- Closes the tail of a robotic mower and lets a hand reach the carrying bar inside.
- All positions in mm from the lawn under the drive axle: x left, y rear, z up.
- Housing in front of it: sides at x ±142, rear wall at y 118, floor at z 62, and a raised top, x ±83, that reaches back to y 93. Four bosses face rearward at y 131, at x ±88, z 88 and 132, cored for 4.2 mm screws with 8 mm heads.
- Carrying bar: x ±68, y 137 to 150, z 203 to 217; it rises 10 mm when pulled.
- The floating outer shell ends above, at z 238, and must not rub.
- The wheels turn beside it, from x ±205 outward.
- The 13.5 kg mower may reverse into things at 0.4 m/s, 1.1 J.
- Sun, rain, hose. 8,000 a year.

Sun and knocks point to ASA, moulded as an open shell with 3 mm walls and pulled rearward. It is about 340 mm wide, which leaves 35 mm to the wheel on each side. Its top lies at z 235 in front and 233 behind, so the shell floats 3 to 5 mm above it.

The screws sit in tapered wells that reach in to the bosses. A blow close to them therefore goes straight into the housing, and the heads lie well below the surface. But the back stands out furthest in the middle below the window, at y 161 and about 90 mm from the nearest screws, and there the shell bends first. A blow above the window, some 95 mm over the upper screws, bends it too, until after about 4 mm its top meets the housing's raised top; a 1.1 J knock at each of these two places is still to be tried on a moulding. The wells open rearward, so the cavity forms them without slides.

The window is 124 mm wide and runs from z 172 to 225, with 10 mm corners. Below the bar's edge at z 203 that leaves 31 mm for fingers. Notches clear the housing's floor and its raised top. A 4 mm step crosses the back at about z 110.

The part in CadQuery (millimetres):

```python
"""Tail cover."""

import math
from itertools import accumulate
import cadquery as cq

WALL = 3
BIG_HOLE = 4.6
DRAFT = 1
FAR = 400
TAIL_PLAN = [(0, 162), (60, 159), (115, 150), (148, 135), (165, 111), (171, 74)]
TAIL_ROWS = [(50, -12), (100, -1.5), (107, -1), (112, -5), (153, -1), (168, -3), (183, -2.5), (190, 0), (202, 0), (245, -5)]  # z, shift along y
TAIL_FRONT, TAIL_TOP, TAIL_BOTTOM = 83, (235, 233), (56, 68)  # heights at its front and at its back
GRIP = (62, 172, 225)  # the window to the handle: half width, from z, to z
TAIL_SCREWS = [(88, 88), (88, 132)]  # x, z
TUB_PLAN = [(76, -440), (76, -335), (142, -280), (142, 118)]
HOUSING_SCREWS = [(79, -443), (118, -317), (155, -245), (155, -160), (155, -75), (155, 70), (55, 131)]
PLINTH = (82, -82, 92)  # half width, front, rear


def slope(degrees):
    return math.tan(math.radians(degrees))


def both(half):
    """A half outline that starts on the centre line, with its mirror image before it."""
    return [(-x, y) for x, y in half[:0:-1]] + list(half)


def pair(places):
    return [(side * x, z) for x, z in places for side in (1, -1)]


def ways(points, k):
    """The directions in which a line of points arrives at and leaves its point k."""
    return [(cq.Vector(points[i + 1]) - cq.Vector(points[i])).normalized() for i in (k - 1, k) if 0 <= i < len(points) - 1]


def beside(points, by):
    """A line of points in a plane, moved to its left."""
    moved = []
    for k, p in enumerate(points):
        normals = [cq.Vector(-w.y, w.x) for w in ways(points, k)]
        n = sum(normals, cq.Vector())
        q = cq.Vector(p) + n * (by / n.dot(normals[0]))
        moved.append((q.x, q.y))
    return moved


def grown(points, by):
    """The corners of an anticlockwise outline, moved outward."""
    return beside([points[-1], *points, points[0]], -by)[1:-1]


TUB_SIDE = TUB_PLAN[-1][0]
TUB_REAR = TUB_PLAN[-1][1]
TAIL_SEAT = HOUSING_SCREWS[-1][1]


def tail_form(inset):
    plan = both(TAIL_PLAN)[::-1]
    spacing = [0, *accumulate(math.dist(a, b) for a, b in zip(plan, plan[1:]))]
    outline = cq.Workplane("XY").spline(beside(plan, inset), parameters=spacing).close().val()
    rows = [outline.moved(cq.Location((0, shift, z))) for z, shift in TAIL_ROWS]

    side = grown([(TAIL_FRONT, TAIL_BOTTOM[0]), (175, TAIL_BOTTOM[1]), (175, TAIL_TOP[1]), (TAIL_FRONT, TAIL_TOP[0])], -inset)
    profile = cq.Workplane("YZ", origin=(0, -1.5 * inset, 0)).polyline(side).close().extrude(FAR, both=True)

    length = 180 - (TAIL_SEAT + WALL - inset)
    radius = 5 + inset
    well = cq.Solid.makeCone(radius + length * slope(2), radius, length)
    wells = (
        cq.Workplane("XZ", origin=(0, 180, 0))
        .pushPoints(pair(TAIL_SCREWS))
        .eachpoint(lambda loc: well.moved(loc), True)
    )
    return cq.Workplane(obj=cq.Solid.makeLoft(rows, True)).intersect(profile).cut(wells)


def tail_notch(half_width, z0, z1, rear):
    """Room for the tub or the plinth."""
    return (
        cq.Workplane("ZX", origin=(0, 60, (z0 + z1) / 2))
        .rect(z1 - z0, 2 * half_width)
        .extrude(rear - 60, taper=DRAFT)
    )


def make_tail_cover():
    holes = (
        cq.Workplane("XZ", origin=(0, TAIL_SEAT + WALL + 1, 0))
        .pushPoints(pair(TAIL_SCREWS))
        .circle(BIG_HOLE / 2)
        .extrude(WALL + 2)
    )
    half_width, z0, z1 = GRIP
    window = (
        cq.Workplane("XZ", origin=(0, 180, (z0 + z1) / 2))
        .rect(2 * half_width, z1 - z0)
        .extrude(40)
        .edges("|Y")
        .fillet(10)
    )
    return (
        tail_form(0)
        .cut(tail_form(WALL))
        .cut(holes)
        .cut(tail_notch(TUB_SIDE + 3, 40, 75, TUB_REAR + 1))
        .cut(tail_notch(TUB_SIDE - 4, 220, 260, PLINTH[2] + 4))
        .cut(window)
    )


result = make_tail_cover()
```
